Please design the housing that holds the stator of our joint motor, 400 a year. The same piece must serve the hip, where the motor ends in an angle sensor, and the knee, where a brake follows.

Heights run from the drive frame's end face; angles are seen from the tail.

- Motor flange: 50 mm spigot from 2 to 11, with radial M3 threads at height 7, at 90, 210 and 330 degrees.
- Stator: 50 mm outside, 35 bore, from 18 to 32, bonded in; windings to 36. The rotor is 33.8 mm. Leads leave at 270 degrees through a grommet for a 7 mm hole.
- Knee shaft: bearing 16 × 5, outer face at 43.
- Sensor board on the end face at 43: M3 on a 40 mm circle at 75, 195 and 315 degrees.
- Brake: M3 on a 48 mm circle at 90, 210 and 330 degrees.

Torque reaches 1.2 N m, and the heat must get out. Covers leave 55.6 mm across.

Only 0.6 mm separates rotor and stator, so the stator's bore, the flange's seat and the tail bearing's seat must share one axis. I turn the can from 6061 and bore all three in one chucking. Aluminium also carries the stator's heat to the outside.

The outside is 55 mm and the bore 50.05, which leaves a wall of about 2.5 mm and a thin gap for the adhesive. The bore ends at height 32 in a 0.7 mm step, so the stator finds its depth by itself. A 5 mm end wall holds the bearing over its full width, in a seat 0.012 mm tight.

Both hole patterns are in every can, so hip and knee share one piece. The sensor's three threads lie 15 degrees off the brake's and miss them. Countersunk holes at height 7 keep the flange screws flush under the covers. The 7 mm lead hole is centred at height 34, beside the end of the windings.

The model, in CadQuery:

```python
"""Motor can."""

import math
import cadquery as cq

LEFT = 1
MOTOR_OD = 55
STATOR_OD = 50
STACK = (18, 32)
CAN_L = 43
CAN_SCREW = 7
TAIL_OD = 16
TAIL_W = 5
LEAD_AT = 34
LEAD_HOLE = 7
TRIAD = (90, 210, 330)  # three M3 each: radial for the flange, on a circle of 48 for the brake, and, turned by ENCODER_TURN, on one of 40 for the sensor board
BRAKE_PCD = 48
ENCODER_TURN = 15
TRIAD_R = 20
PITCH = {3: 0.5, 4: 0.7, 5: 0.8, 6: 1, 8: 1.25}
CLEARANCE = {3: 3.4, 4: 4.5, 5: 5.5, 6: 6.6, 8: 9}
SUNK_HEAD = 2.24  # ISO 10642, in diameters
POINT = math.tan(math.radians(31))  # a 118 degree drill


def polar(radius, degrees):
    return radius * math.cos(math.radians(degrees)), radius * math.sin(math.radians(degrees))


def tapped(size, length):
    """A blind tapped hole, down from the origin, to be cut away."""
    r, depth = size / 2, length + 2 * PITCH[size]
    core = r - PITCH[size] / 2
    return (
        cq.Workplane("XZ")
        .polyline([(0, 0), (r, 0), (r, -length), (core, -length), (core, -depth), (0, -depth - core * POINT)])
        .close()
        .revolve(360, (0, 0), (0, 1))
    )


BRAKE_HOLES = [polar(BRAKE_PCD / 2, a) for a in TRIAD]


def encoder_holes(side):
    """An encoder board is turned so that its screws miss the brake's."""
    return [polar(TRIAD_R, a - side * ENCODER_TURN) for a in TRIAD]


# the stator is bonded in, 50 H7 + 0.05; the tail bearing is 0.012 tight
bore, r, tail = STATOR_OD / 2 + 0.025, MOTOR_OD / 2, (TAIL_OD - 0.012) / 2
can = (
    cq.Workplane("XZ")
    .polyline([
        (bore + 0.5, 2), (r, 2), (r, CAN_L - 1), (r - 1, CAN_L), (tail, CAN_L), (tail, CAN_L - TAIL_W),
        (bore - 0.7, CAN_L - TAIL_W), (bore - 0.7, STACK[1]), (bore, STACK[1]), (bore, 2.5),
    ])
    .close()
    .revolve(360, (0, 0), (0, 1))
)

can = (
    can.copyWorkplane(cq.Workplane("XY", origin=(0, 0, CAN_L)))
    .pushPoints(encoder_holes(LEFT))
    .hole(3, 5)
)

for x, y in BRAKE_HOLES:
    can = can.cut(tapped(3, 6).translate((x, y, CAN_L)))

for a in TRIAD:
    seat = cq.Plane(origin=(*polar(r, a), CAN_SCREW), xDir=(0, 0, 1), normal=(*polar(1, a), 0))
    can = can.copyWorkplane(cq.Workplane(seat)).cskHole(CLEARANCE[3], SUNK_HEAD * 3, 90, depth=3)

# the phase leads
can = can.copyWorkplane(cq.Workplane("XZ", origin=(0, -r, LEAD_AT))).hole(LEAD_HOLE, 4)

result = can
```
